This casing surrounds a slurry pump's impeller, 210 mm across, at 1,950 rpm and 2.5 bar, with stones up to 25 mm; 60 a year. At 1,450 rpm it moves 160 m³/h. The pump's axis is z, and the deck lies at z = -74. The vanes start at -50, and the shroud ends at 17. A cover with a 216 mm spigot closes the top at 70, with eight M8 screws on a 238 mm circle, the first toward +x. From below comes a wear plate, 257 mm wide and with its shims 6 mm thick at the rim, with a 216 mm spigot and eight M6 screws on a 236 mm circle, midway between the M8 ones. The deck has M10 threads at (-150, 60), (116, 134) and (167, -156). Slurry leaves toward -x at y = -136, z = 0, through an elbow that bolts on at x = -135 with four M10 screws, 66 mm to each side and 38 up and down. It feeds a 102 mm hose.

A curved passage with bolting faces on three sides calls for a casting. Ductile iron stands the knocks of stones, and sand suits 60 a year. One core forms the whole passage, held through the two 216 mm openings and the outlet.

The wall stands 131 mm from the axis, 26 mm off the impeller, so a 25 mm stone can't wedge at the tongue. From there the gap grows to 97 mm, draws in to 80 mm at x = 0, still far more than a stone needs, and leads to a 98 mm outlet. At 160 m³/h that gives 5.9 m/s, fast enough to carry grit. At x = 34 the passage, 102 mm high, reaches the outlet's bore and the lower roof round the impeller, at z = 47. If they met squarely, a step of up to 4.7 mm would face the slurry and its grit. So from there the passage tapers down to both at 6 degrees: it is flush with the bore after 19 mm and with the roof after 38 mm. The outside tapers with it, which keeps the wall's thickness.

Walls are 7 mm. Pressure alone needs far less; the rest is for wear and casting. Outside faces have 1.5 degrees of draft.

Three tall lugs take long screws down to the deck. Two of the outlet's threads are blind, since they point at the casing. Chamfers at 30 degrees lead the O-rings into both bores.

The part in CadQuery (millimetres):

```python
"""Volute."""

import math
import cadquery as cq


def polar(r, angle, centre=(0, 0)):
    return (centre[0] + r * math.cos(math.radians(angle)), centre[1] + r * math.sin(math.radians(angle)))


def bearing_to(a, b):
    return math.degrees(math.atan2(b[1] - a[1], b[0] - a[0]))


DECK_Z = -74
DRUM_R, DRUM_ROOM, DRUM_TOP, CASING_BORE = 131, 131, 70, 216  # the room stands 26 off the impeller at the tongue, more than the largest stone
LINER_SEAT = (260, 6)
LINER_SCREWS = [polar(118, 22.5 + a) for a in range(0, 360, 45)]
LINER_TAP = 9
LEAD_IN = 1  # chamfer at 30 degrees, where an O-ring enters a bore
SNAIL_CENTRE, SNAIL_R, SNAIL_ROOM, CAST_WALL, DRAFT = (34, -30), 106, 51, 7, 1.5
SNAIL_SWEEP = 225  # back from the outlet; between there and the tongue the wall is the drum's
SNAIL_TAPER = (40, 6)  # toward the outlet it runs down into the bore and the drum's roof, so that no step faces the slurry: length, degrees
OUTLET_X, OUTLET_Y, OUTLET_BORE = -135, SNAIL_CENTRE[1] - SNAIL_R, 98
OUTLET_FLANGE, OUTLET_BOLTS, OUTLET_TAP = (160, 126, 14), [(y, z) for y in (-66, 66) for z in (-38, 38)], 13.5  # the inner two are blind
FEET, FOOT_TOP, FOOT_R, FOOT_HOLE = [(-150, 60), (116, 134), (167, -156)], 12, 17, 12
CASING_BOLTS, CASING_TAP = [polar(119, a) for a in range(0, 360, 45)], 12


def turned(outside):
    points = [*outside, (0, outside[-1][1]), (0, outside[0][1])]
    return cq.Workplane("XZ").polyline(points).close().revolve(360, (0, 0, 0), (0, 1, 0))


SLOPE = math.tan(math.radians(DRAFT))


def drafted(r, low, high):
    """A round column, widest at the parting."""
    return turned([(r + low * SLOPE, low), (r, 0), (r - high * SLOPE, high)])


def snail_section(plane, r, inset=0):
    h = r - inset
    return (
        plane.moveTo(SNAIL_R, h)
        .lineTo(inset, h)
        .lineTo(inset, -h)
        .lineTo(SNAIL_R, -h)
        .threePointArc((SNAIL_R + h, 0), (SNAIL_R, h))
        .close()
    )


def snail(r):
    length, angle = SNAIL_TAPER
    sweep = snail_section(cq.Workplane("XZ"), r).revolve(SNAIL_SWEEP, (0, 0, 0), (0, 1, 0))
    start = snail_section(cq.Workplane("XZ"), r).workplane(offset=length)
    run_down = snail_section(start, r, length * math.tan(math.radians(angle))).loft()
    return sweep.union(run_down).rotate((0, 0, 0), (0, 0, 1), -90).translate((*SNAIL_CENTRE, 0))


def outlet_pipe(r, x):
    plane = cq.Plane(origin=(SNAIL_CENTRE[0], OUTLET_Y, 0), xDir=(0, 0, -1), normal=(-1, 0, 0))
    return cq.Workplane(plane).circle(r).extrude(SNAIL_CENTRE[0] - x)


def outlet_outline():
    w, h, _ = OUTLET_FLANGE
    half = [(w / 2 - 1.5, 8 - h / 2), (w / 2, 0), (w / 2 - 1.5, h / 2 - 8)]
    points = [(0, -h / 2), *half, (0, h / 2), *[(-x, y) for x, y in half[::-1]]]
    return cq.Sketch().polygon([*points, points[0]]).vertices().fillet(12)


def volute_body():
    """The casting's outside. The outlet flange is thickest at the parting."""
    _, h, t = OUTLET_FLANGE
    face, back, lean, belly = OUTLET_X, OUTLET_X + t, h / 2 * SLOPE, DRUM_ROOM + CAST_WALL
    flange_side = (
        cq.Workplane("XZ")
        .polyline([(face, -h / 2), (back, -h / 2), (back + lean, 0), (back, h / 2), (face, h / 2)])
        .close()
        .extrude(-2 * OUTLET_Y)
    )
    body = (
        cq.Workplane("YZ", origin=(face - 5, OUTLET_Y, 0))
        .placeSketch(outlet_outline())
        .extrude(t + 15)
        .intersect(flange_side)
        .union(outlet_pipe(OUTLET_BORE / 2 + CAST_WALL, OUTLET_X + 5))
        .union(snail(SNAIL_ROOM + CAST_WALL))
        .union(drafted(DRUM_R, DECK_Z + LINER_SEAT[1], DRUM_TOP))
        .union(turned([(belly - 11, -57), (belly, -47), (belly + 1.3, 0), (belly, 44), (belly - 11, 54)]))
        # it backs the flange's two blind holes
        .union(drafted(11, -48, 48).translate((back + 4, OUTLET_Y + OUTLET_BOLTS[-1][0], 0)))
    )
    for foot, web in zip(FEET, (22, 10, 10)):  # each lug runs into the casing
        bearing = bearing_to(foot, SNAIL_CENTRE)
        for height in (FOOT_TOP + 2.5, DECK_Z):
            body = body.union(
                cq.Workplane("XY")
                .pushPoints([polar(web / 2, bearing, foot)])
                .slot2D(web + 2 * FOOT_R, 2 * FOOT_R, bearing)
                .extrude(height, taper=DRAFT)
            )
    return body


def volute_room():
    return (
        turned([(DRUM_ROOM - 7, -50.5), (DRUM_ROOM, -43.5), (DRUM_ROOM + 1, 0), (DRUM_ROOM, 40), (DRUM_ROOM - 7, 47)])
        .union(snail(SNAIL_ROOM))
        .union(outlet_pipe(OUTLET_BORE / 2, OUTLET_X - 1))
    )


def lead_in(d):
    return turned([(d / 2, -LEAD_IN / math.tan(math.radians(30))), (d / 2 + LEAD_IN, 0)])


deck = cq.Workplane("XY", origin=(0, 0, DECK_Z))
seat = cq.Workplane("XY", origin=(0, 0, DECK_Z + LINER_SEAT[1]))
foot_top = cq.Workplane("XY", origin=(0, 0, FOOT_TOP))
drum_top = cq.Workplane("XY", origin=(0, 0, DRUM_TOP))

volute = (
    volute_body()
    .cut(volute_room())
    .cut(deck.circle(CASING_BORE / 2).extrude(DRUM_TOP - DECK_Z))
    .cut(lead_in(CASING_BORE).translate((0, 0, DRUM_TOP)))
    .cut(deck.circle(LINER_SEAT[0] / 2).extrude(LINER_SEAT[1]))
    .cut(lead_in(CASING_BORE).rotate((0, 0, 0), (1, 0, 0), 180).translate((0, 0, DECK_Z + LINER_SEAT[1])))
    .cut(seat.pushPoints(LINER_SCREWS).circle(3).extrude(LINER_TAP))
    .cut(deck.pushPoints(FEET).circle(FOOT_HOLE / 2).extrude(DRUM_TOP - DECK_Z))
    .cut(foot_top.pushPoints(FEET).circle(FOOT_R + 0.9).extrude(10))
    .cut(drum_top.pushPoints(CASING_BOLTS).circle(4).extrude(-CASING_TAP))
)
for y, z in OUTLET_BOLTS:
    volute = volute.cut(
        cq.Workplane("YZ", origin=(OUTLET_X, OUTLET_Y + y, z))
        .circle(5)
        .extrude(OUTLET_TAP if y > 0 else OUTLET_FLANGE[2] + 2)
    )

result = volute
```
